Two of these close the short ends of a raised tray in which plates are plasma cut. Each stands between the tray's long sides and helps carry the rim on which the plate lies.

Datum: the outer face of this wall, the tray's centreline, and the sole it stands on.
- Rim underside 178 mm up; two M5 screws come down through it, 17 mm inside the outer face and ±97 mm from the centreline.
- Two M6 screws go down through the sole into the table, 14 mm outside the outer face, at ±152 mm.
- Long sides: inner faces 466 mm apart. Just under the rim they have 3 mm flanges that reach in to ±208 mm.
- Load: a quarter of 2,500 N, from the rim.
- Sparks and slag inside; the screws must be reachable from outside and above.
- 200 a year.

The two rows of screws lie on opposite sides of the wall, so the section is a Z: a foot turned out for the table's screws and a flange turned in under the rim. That is one laser-cut blank of 3 mm S235 with two bends, and no welding.

The flange reaches 28 mm in. If 625 N sat on its tip, the bend would see 625 × 25 / 615 = 25 MPa, so 3 mm is ample.

The wall is 464 mm long, which leaves 1 mm at each side. Its flange is only 410 mm long and the wall's top corners are notched, so the long sides' flanges pass with 3 mm to spare.

Three millimetres is too thin for a good M5 thread, so the rim's screws go into clinch nuts pressed under the flange. The foot's holes are 7.5 mm for M6, which lets the tray be squared up before tightening. It is powder coated.

The model, in FreeCAD:

```python
"""Tray end."""

import math
import FreeCAD as App
import Part
from FreeCAD import Vector

SHEET = 3
TRAY_X = 236
TRAY_H = 178
TRAY_FOOT = 25
TRAY_END_SCREWS = 152
RIM_SCREWS = 97
CLINCH = {4: (5.4, 7.9), 5: (6.4, 8.7)}  # shank and body of self-clinching nuts


def drill(points, z, d, depth):
    """Holes that go down from height z."""
    return [Part.makeCylinder(d / 2, depth, Vector(x, y, z - depth)) for x, y in points]


def block(x, y, z):
    """A box between two values on each axis."""
    size = [abs(b - a) for a, b in (x, y, z)]
    return Part.makeBox(*size, Vector(min(x), min(y), min(z)))


RIM_INSET = 17

length = 2 * (TRAY_X - SHEET) - 2
screws = TRAY_END_SCREWS
top = 2 * (TRAY_X - 31)


def at(x, z):
    """A point of the section, which lies at the low y end."""
    return Vector(x, -length / 2, z)


def line(a, b):
    return Part.LineSegment(at(*a), at(*b)).toShape()


def bend(x, z, radius, way):
    """A quarter arc around (x, z), on its upper right (1) or lower left (-1)."""
    r = radius * way
    k = r * math.sqrt(0.5)
    return Part.Arc(at(x + r, z), at(x + k, z + k), at(x, z + r)).toShape()


# The section of a folded sheet. The inside radius is one thickness.
inner, outer = SHEET, 2 * SHEET
rim_x, rim_z = -outer, TRAY_H - outer  # centre of the rim's bend
foot_x, foot_z = inner, outer  # centre of the foot's bend
section = Part.Wire([
    line((-28, TRAY_H - SHEET), (rim_x, TRAY_H - SHEET)),
    bend(rim_x, rim_z, inner, 1),
    line((-SHEET, rim_z), (-SHEET, foot_z)),
    bend(foot_x, foot_z, outer, -1),
    line((foot_x, 0), (TRAY_FOOT, 0)),
    line((TRAY_FOOT, 0), (TRAY_FOOT, SHEET)),
    line((TRAY_FOOT, SHEET), (foot_x, SHEET)),
    bend(foot_x, foot_z, inner, -1),
    line((0, foot_z), (0, rim_z)),
    bend(rim_x, rim_z, outer, 1),
    line((rim_x, TRAY_H), (-28, TRAY_H)),
    line((-28, TRAY_H), (-28, TRAY_H - SHEET)),
])
wall = Part.Face(section).extrude(Vector(0, length, 0))

for side in (-1, 1):
    wall = wall.cut(block((-30, 1), (side * top / 2, side * length), (TRAY_H - 3 * SHEET, TRAY_H)))

holes = drill([(14, -screws), (14, screws)], SHEET, 7.5, SHEET)
holes += drill([(-RIM_INSET, side * RIM_SCREWS) for side in (-1, 1)], TRAY_H, CLINCH[5][0], SHEET)
wall = wall.cut(holes)

result = wall.removeSplitter()
Part.show(result)
```
